A cabinet door has two quarter-turn locks, and each needs the tongue that hooks behind a fixed steel lip and pulls the door 0.5 mm onto its rubber buffer. The lock ends in an 8 mm square, 2.8 long, with an M5 thread for a screw and a 15 mm washer. Measured from the lock's axis, the lip begins at 18 mm and its supporting shelf at 39; a nut of 11 mm diameter sits behind the lip, 28 to one side. The upper tongue points up and the lower one down when locked, and both open through 90° to the same side, away from the nut, so they arrive with opposite edges leading. One part should serve both. A tug on the door puts 100 N on each. 50 a year, indoors.

Since the two locks lead with opposite edges, the tongue is symmetrical, with a ramp along each long edge. Each ramp falls 1.8 mm at 15°. The buffer asks for 0.5 mm of pull, which leaves 1.3 mm for a door that isn't quite shut.

The shape is a flat plate of 3 mm DC01, 26 wide, that reaches 34 from the axis. It overlaps the lip by 16, and its rounded corners sweep 35 mm, 4 clear of the shelf. The nut stays over 9 mm from its edge. The plate is laser-cut with an 8.3 mm square hole, the ramps are ground, and zinc keeps the sliding faces from rusting where paint would rub off.

At 3 mm it is 0.2 thicker than the lock's square is long, so the washer clamps it tight. Pulled by 100 N, it bends away and bears on the lip's edge. The ramps leave about 14 mm³ beside the hole, so 1,800 N mm makes some 130 MPa.

CAD program (build123d, mm):

```python
"""Lock cam. The ramps along its edges ride up the keeper and draw the door onto its buffers."""

import math
from build123d import *

DOWN = (0, 0, -1)
BOTH = (-1, 1)
LOCK_REACH = 42
CAM_W = 26
CAM_RAMP = 1.8
CAM_RAMP_ANGLE = 15
KEEPER_T = 3


def block(x, y, z, mode=Mode.ADD):
    """A box between two limits on each axis."""
    with Locations((sum(x) / 2, sum(y) / 2, sum(z) / 2)):
        Box(abs(x[1] - x[0]), abs(y[1] - y[0]), abs(z[1] - z[0]), mode=mode)


def span(size, middle=0):
    return middle - size / 2, middle + size / 2


def outline(points, radii=0, plane=Plane.XY):
    """A flat face through the corners, rounded by one radius or by one for each."""
    with BuildSketch(plane) as face:
        with BuildLine():
            if radii:
                FilletPolyline(*points, radius=radii, close=True)
            else:
                Polyline(*points, close=True)
        make_face()
    return face.sketch


def prism(face, way, length, mode=Mode.ADD):
    extrude(face, length, dir=way, mode=mode)


def lock_cam_blank():
    half = CAM_W / 2
    with BuildPart() as blank:
        prism(outline([(-half, -10), (half, -10), (half, LOCK_REACH - 8), (-half, LOCK_REACH - 8)], 5), DOWN, KEEPER_T)
        block(span(8.3), span(8.3), (-KEEPER_T, 0), Mode.SUBTRACT)
    return blank.part


half, run = CAM_W / 2, CAM_RAMP / math.tan(math.radians(CAM_RAMP_ANGLE))
with BuildPart() as piece:
    add(lock_cam_blank())
    for s in BOTH:
        extrude(outline([(s * (half - run), 0), (s * half, -CAM_RAMP), (s * half, 0)], plane=Plane.XZ), LOCK_REACH, both=True, mode=Mode.SUBTRACT)

result = piece.part
```
